Branches and stones must not reach the chromed rod of a lifting cylinder on a river crawler. The rod rises out of a steel cap on top of a mast tube. Design its guard, to stand on that cap and be welded to it.

Datum: the rod's axis and the cap's top. The cap is 160 in diameter. On it sits the cylinder's flange, 100 in the sideways direction and 78 fore and aft. The rod carries two washers of 72 and, between them, a crosshead 60 wide that can float 8 each way. An arm runs from the crosshead toward the vehicle's middle and travels up and down with it, so that side must stay open. At work the crosshead's underside is at most 350 above the cap; with the lift fully raised it is at 430. The washer under it is 6 thick.

A man may lean on the guard's top with 1 kN. Twelve a year.

Three sides closed and one open make a U, which the press brake folds from one laser-cut strip. It is S355, 5 thick, with an inside bend radius of 10.

The back is 100 wide outside, so 90 remain inside: 6 each side of the cylinder's flange, and 9 beside the washer. The back stands 65 outboard of the rod's axis, 10 clear of the flange. The legs are 90 long and reach 25 past the axis, so the rod is covered from front and rear while the arm moves freely in the open side.

The height of 442 covers the rod even with the lift fully raised: the washer's underside is then at 430 - 6 = 424, 18 below the guard's top. A guard of 362 would cover the rod only in the working position. Fully raised, 424 - 362 = 62 of it would be bare, and branches and stones could reach it.

A man's 1 kN at the top gives 0.44 kN m at the foot, about 23 MPa in the U. The ends and the legs' edges are broken by 0.4.

CAD program (FreeCAD, mm):

```python
"""Mast upright. Guards the cylinder's rod.

z = 0 is the cap's top. The back's outer face lies on y = 0, y runs toward the vehicle's middle, and the rod's axis is at x = 0, y = 65.
mast_top and upright_top are heights above the ground.
"""

import math

import FreeCAD as App
import Part
from FreeCAD import Vector

edge_break = 0.4  # on cut edges that a hand meets
mast_top = 1045
upright_w = 100
upright_leg = 90
upright_t = 5
upright_bend_r = 10
upright_top = 1487  # covers the rod with the lift fully raised


def cut_edges(piece):
    """Outline on both ends of a length along z."""
    return [e for e in piece.Edges if e.BoundBox.ZLength < 0.01]


def u_line(half, leg, r, y):
    """One face of the folded sheet, from the left leg's end to the right leg's, with its back at y."""
    flat = half - r
    k = r * math.sqrt(0.5)
    return [
        Part.LineSegment(Vector(-half, leg, 0), Vector(-half, y + r, 0)).toShape(),
        Part.Arc(Vector(-half, y + r, 0), Vector(-flat - k, y + r - k, 0), Vector(-flat, y, 0)).toShape(),
        Part.LineSegment(Vector(-flat, y, 0), Vector(flat, y, 0)).toShape(),
        Part.Arc(Vector(flat, y, 0), Vector(flat + k, y + r - k, 0), Vector(half, y + r, 0)).toShape(),
        Part.LineSegment(Vector(half, y + r, 0), Vector(half, leg, 0)).toShape(),
    ]


def u_section(half, leg, t, bend_r):
    """A folded U with its back on y = 0 and its legs toward +y."""
    outer = u_line(half, leg, bend_r + t, 0)
    inner = u_line(half - t, leg, bend_r, t)
    right_end = Part.LineSegment(Vector(half, leg, 0), Vector(half - t, leg, 0)).toShape()
    left_end = Part.LineSegment(Vector(t - half, leg, 0), Vector(-half, leg, 0)).toShape()
    return Part.Face(Part.Wire([*outer, right_end, *inner[::-1], left_end]))


upright = u_section(upright_w / 2, upright_leg, upright_t, upright_bend_r).extrude(Vector(0, 0, upright_top - mast_top))
leg_edges = [e for e in upright.Edges if e.BoundBox.ZLength > 1 and e.CenterOfMass.y > upright_leg - 0.01]
upright = upright.makeChamfer(edge_break, cut_edges(upright) + leg_edges)

result = upright
Part.show(result)
```
